- Upright at the hinged edge of a guard leaf that closes off a robot's working space. Each guard has two leaves; 120 posts a year.
- The leaf is 1,800 mm high and has a 1.9 mm steel skin on its outer face.
- Heights from the lower end: horizontal rails, 40 mm high, meet the post centred at 20, 770 and 1,780 mm. Hinges sit at 127 and 1,675 mm on the narrow outer edge, each with a steel barrel 13 mm across.
- Someone may lean on the guard with 300 N, halfway between two rails. The post should take this without help from the skin.
- The leaf is swung by hand and rolls on a castor at its far edge, so keep it light.
- Workshop air with coolant mist.

The rails only tie the post to the leaf's far edge; what holds it is its two hinges, 1,548 mm apart. The worst place to lean is halfway between the upper two rails, 1,148 mm above the lower hinge and 400 mm below the upper one. There 300 N bends the post by 300 × 1.148 × 0.4 / 1.548 = 89 N m. A 40 x 20 x 2 mm tube lying flat behind the skin has a modulus of 1,380 mm³ with its rounded corners, which gives about 65 MPa. S235 carries that several times over, and the skin only helps.

The 40 mm face gives the skin a broad strip to be welded to. The 20 mm edge takes the hinge barrels and keeps the leaf thin. An open angle would be as cheap, but it twists easily under a hinge load; a closed tube doesn't.

There is nothing to drill. Rails, skin and hinges are all welded on, so the post is simply sawn to 1,800 mm. The whole leaf is powder coated after welding, which also covers the seams against the mist.

The part in CadQuery (millimetres):

```python
"""Hinge post."""

import cadquery as cq

TOP = 1920
FLOOR = 120
GUARD_TUBE = (40, 20, 2)


def tube(section, length):
    """Box tube along z from 0."""
    wide, high, wall = section
    outside = cq.Workplane("XY").rect(wide, high).extrude(length).edges("|Z").fillet(1.5 * wall)
    inside = cq.Workplane("XY").rect(wide - 2 * wall, high - 2 * wall).extrude(length).edges("|Z").fillet(wall / 2)
    return outside.cut(inside)


result = tube(GUARD_TUBE, TOP - FLOOR)
```
